- Holds a slide-on 18 V tool battery, 400 g, on the lid of a worn control box.
- Datum: the lid's face, the rail's centre line, and the leading end of the seated rail; distances run toward the mouth.
- Battery rail: 90 mm long; head 48 mm wide, 3 to 6 mm above the lid; neck 40 mm wide. The pack's underside is 9.3 mm up.
- Latch barb: 13 mm wide, from 86 to 90 mm, reaching down to 1.7 mm above the lid.
- Terminal block: 36 mm wide, from 0 to -8.8 mm, base 2.7 mm up; two M3 screws at -4.5 mm, 28 mm apart, with the leads between them.
- The lid is 2.5 mm thick, with 3.3 mm holes at 0 and 82 mm, ±28.5 mm across.
- The wearer changes the pack behind the back, by feel.
- 50 needed yearly.

The wearer cannot see the mouth, so it has to guide the pack. Over its first 6 mm the channel flares by 2 mm on each side.

Beyond that the channel follows the T-rail with 0.3 mm of play. Lips 2.7 mm thick reach 3.7 mm over the rail's head on each side and hold the pack to the lid. The shoe is 9 mm high, just under the pack's underside. A notch 1 mm deep takes the latch's barb, with 0.5 mm of play so that it drops in reliably.

The undercut channel, flare and hollows come out of one PA12 print without slides or a mould. The side rails are hollow between their screws and the floor has a 68 x 34 mm window, both to save material.

Screws come through the lid into blind 2.3 mm holes, 7.8 mm deep, so nothing shows outside. A 3 mm wall closes the far end behind the terminal block.

CAD program (CadQuery, mm):

```python
"""Battery shoe. The lid's face is x = 0, and x points away from it. The rail's centre line is at z = -90, its leading end at y = 46; the mouth lies toward -y."""

import cadquery as cq

CLEAR = {2.2: 2.5, 2.5: 2.9, 2.9: 3.3, 3: 3.4, 4: 4.5, 5: 5.5}  # clearance holes
PILOT = {2.2: 1.8, 2.9: 2.3}  # for tapping screws in nylon
BATTERY_Z = -90
SHOE_H, SHOE_W, SHOE_Y, SHOE_FLOOR, RAIL_Y, RAIL_HEAD, RAIL_NECK = 9, 66, (-48, 58), 2.7, (-44, 46), 48, 40
SHOE_FLARE, SHOE_LEAD_IN, LATCH_BARB, LATCH_PLAY = 2, 6, 1, 0.5
SHOE_SCREWS = [(y, BATTERY_Z + z) for y in (-36, 46) for z in (-28.5, 28.5)]
CONTACT_SCREWS = [(50.5, BATTERY_Z + z) for z in (-14, 14)]


def bore(d, x0, x1, at):
    return cq.Workplane("YZ", origin=(x0, 0, 0)).pushPoints(at).circle(d / 2).extrude(x1 - x0)


def slab(x0, x1, y0, y1, z0, z1):
    return (
        cq.Workplane("XY")
        .box(abs(x1 - x0), abs(y1 - y0), abs(z1 - z0))
        .translate(((x0 + x1) / 2, (y0 + y1) / 2, (z0 + z1) / 2))
    )


def battery_rail(play, y0, y1):
    """The pack's slide rail, a T."""
    head = slab(SHOE_FLOOR + 0.3 - play, 6 + play, y0, y1, BATTERY_Z - RAIL_HEAD / 2 - play, BATTERY_Z + RAIL_HEAD / 2 + play)
    neck = slab(5, SHOE_H + 0.4, y0, y1, BATTERY_Z - RAIL_NECK / 2 - play, BATTERY_Z + RAIL_NECK / 2 + play)
    return head.union(neck)


shoe = slab(0, SHOE_H, *SHOE_Y, BATTERY_Z - SHOE_W / 2, BATTERY_Z + SHOE_W / 2).edges("|X").fillet(3)
shoe = shoe.cut(battery_rail(0.3, SHOE_Y[0], SHOE_Y[1] - 3))
shoe = shoe.cut(slab(0, SHOE_FLOOR, RAIL_Y[0] + 14, RAIL_Y[1] - 8, BATTERY_Z - 17, BATTERY_Z + 17))

for k in (-1, 1):  # both rails are hollow between their screws
    shoe = shoe.cut(
        slab(0, SHOE_H - 1.5, SHOE_SCREWS[0][0] + 6, SHOE_SCREWS[-1][0] - 6, BATTERY_Z + k * (RAIL_HEAD / 2 + 2.3), BATTERY_Z + k * (SHOE_W / 2 - 1.4))
    )

for width, x0, x1, rise in (
    (RAIL_HEAD + 0.6, SHOE_FLOOR, 6.3, SHOE_FLARE - 0.5),
    (RAIL_NECK + 0.6, 6.3, SHOE_H, 0),
):  # the mouth flares, and guides the pack in
    mouth = (
        cq.Workplane("XZ", origin=(0, SHOE_Y[0], BATTERY_Z))
        .moveTo((x0 + x1 + rise) / 2, 0)
        .rect(x1 + rise - x0, width + 2 * SHOE_FLARE)
        .workplane(offset=-SHOE_LEAD_IN)
        .moveTo((x0 + x1) / 2, 0)
        .rect(x1 - x0, width)
        .loft()
    )
    shoe = shoe.cut(mouth)

shoe = shoe.cut(
    slab(SHOE_FLOOR - LATCH_BARB, SHOE_FLOOR, RAIL_Y[0] - LATCH_PLAY, RAIL_Y[0] + 5, BATTERY_Z - 8, BATTERY_Z + 8)
)  # the latch's notch

shoe = (
    shoe.cut(bore(PILOT[2.9], 0, SHOE_H - 1.2, SHOE_SCREWS))
    .cut(bore(CLEAR[3], 0, SHOE_FLOOR, CONTACT_SCREWS))
    .cut(bore(7, 0, SHOE_FLOOR, [(CONTACT_SCREWS[0][0], BATTERY_Z)]))
)

result = shoe
```
